- Closes the rear of a folded steel hull and carries a pump frame that hangs behind it.
- Datum: centre plane y = 0, hull underside z = 0.
- Hull: 680 mm wide outside, lower corners of 14 mm radius, side walls up to z = 191.
- Two hitch lugs, 10 mm thick, are welded on behind at y = ±262, from z = 15 to 295.
- Two upright posts stand against the inner face, each with an M12 bolt at y = ±302, z = 277.
- A strainer hangs behind on two M6 bolts at y = ±45, z = 225.
- Hoses pass at y = −215, z = 75, in a grommet for a 70 mm hole.
- Load: the frame, with a person on one corner, puts up to 480 Nm on one lug, pulling the top rearward.
- Outdoors, with spray and mud. Yearly need: 25.

The lugs reach higher than the hull's walls, so the plate must too: it is 300 mm high and stands 109 mm above them. That free top is where the hitch pulls, and a weld round the hull alone would leave it to bend. The two post bolts hold it; at worst one takes 480 Nm / 0.277 m = 1.7 kN, little for an M12.

A flat 6 mm sheet of S235 is enough then. The laser cuts the outline, the 70 mm hose hole and the 13.5 mm bolt holes. The strainer's M6 threads are tapped straight into the plate, with a full diameter of thread. The 14 mm lower corners follow the hull's bends, so the weld runs on evenly.

CAD program (CadQuery, mm):

```python
"""End plate. Here z runs up from the ground, and the hull's underside lies at TUB_Z; x = 0 is the plate's rear face."""

import cadquery as cq

CLEAR = {3: 3.4, 4: 4.5, 5: 5.5, 6: 6.6, 8: 9, 10: 11, 12: 13.5, 16: 17.5}  # clearance holes by thread
TUB_Y = 340
TUB_Z = 365
TUB_T = 6
SHIM_T = 2  # packs the play between weldments that are bolted together
END_TOP = 665
END_WAY, WAY_D = (-215, 440), 70
POST = 60
POST_Y = TUB_Y - TUB_T - SHIM_T - POST / 2
END_BOLT_Z = 642  # a bolt through each rear post holds the top of the end plate against the hitch's pull
STRAINER, STRAINER_BOLT_Y = cq.Vector(-270, 0, 520), (-45, 45)


plate = (
    cq.Workplane("YZ")
    .moveTo(0, (TUB_Z + END_TOP) / 2)
    .rect(2 * TUB_Y, END_TOP - TUB_Z)
    .extrude(TUB_T)
    .edges("|X")
    .fillet(14)
)
plate = (
    plate.copyWorkplane(cq.Workplane("YZ"))
    .pushPoints([(y, STRAINER.z + 70) for y in STRAINER_BOLT_Y])
    .circle(6 / 2)
    .pushPoints([(s * POST_Y, END_BOLT_Z) for s in (-1, 1)])
    .circle(CLEAR[12] / 2)
    .pushPoints([END_WAY])
    .circle(WAY_D / 2)
    .cutBlind(TUB_T)
)

result = plate
```
